- Upright shaft that carries a toy quadcopter's propeller above and its gear below.
- Datum: z=0 is the underside of the arm; z points up.
- Lower bush: bore 1.54 mm, z=-0.5 to 1.5.
- Upper bush: bore 1.54 mm, z=10.75 to 14.75.
- Gear: acetal, bore 1.56 mm, z=2.5 to 10.75; pressed on from above, and it must end at that height unmeasured.
- Propeller hub: ABS, bore 1.28 mm, from z=14.8 to 18.1; pressed on last, against a shim.
- Up to 7,800 rpm; torque 3.9 mN·m, 8 at peak; 0.4 N of lift. Blades hit furniture.
- Oil-filled bronze bushes, no seals.
- Four per craft: 1,200,000 a year.

At 1.2 million a year, turning small steps from bar wastes time and steel, so the shaft is cold-headed from wire: one blow reduces the top end, the next upsets a collar. The collar, 2.6 mm across with its top at z=2.5, is where the gear stops, so nobody sets its height.

The diameters step for assembly. The gear slides over the 1.5 mm upper journal and only then grips the 1.6 mm seat, 0.04 mm tight. The propeller's end is 1.3 mm, 0.02 mm tight in the hub. Both seats are knurled while the steel is soft, since plastic on a smooth shaft would creep loose.

Torque is harmless: 16 x 8 / (π x 1.3³) = 19 MPa at the thin end. Blade strikes bend the shaft and the bushes wear it, which is why it is 420 stainless, hardened, with both journals ground.

The part in FreeCAD (millimetres):

```python
"""Rotor shaft. Knurled under the gear and the hub, hardened, and ground where it runs in the bushes."""

import FreeCAD as App
import Part
from FreeCAD import Vector

SHAFT_D, SHAFT_END_D, GEAR_SEAT_D = 1.5, 1.3, 1.6
SHAFT_LOW, GEAR_SEAT_TOP, SHAFT_STEP, SHAFT_TOP = -0.5, 9.8, 14.8, 17.8
COLLAR_D, COLLAR_Z, COLLAR_HIGH = 2.6, 1.9, 0.6
SHAFT_PROFILE = [(0, SHAFT_LOW), (SHAFT_D / 2 - 0.2, SHAFT_LOW), (SHAFT_D / 2, SHAFT_LOW + 0.3), (SHAFT_D / 2, COLLAR_Z), (COLLAR_D / 2, COLLAR_Z),
                 (COLLAR_D / 2, COLLAR_Z + COLLAR_HIGH), (GEAR_SEAT_D / 2, COLLAR_Z + COLLAR_HIGH), (GEAR_SEAT_D / 2, GEAR_SEAT_TOP), (SHAFT_D / 2, GEAR_SEAT_TOP),
                 (SHAFT_D / 2, SHAFT_STEP), (SHAFT_END_D / 2, SHAFT_STEP + 0.2), (SHAFT_END_D / 2, SHAFT_TOP - 0.3), (SHAFT_END_D / 2 - 0.2, SHAFT_TOP), (0, SHAFT_TOP)]

points = [Vector(x, 0, z) for x, z in SHAFT_PROFILE]
profile = Part.Face(Part.makePolygon(points + points[:1]))
shaft = profile.revolve(Vector(0, 0, 0), Vector(0, 0, 1), 360)

result = shaft
Part.show(result)
```
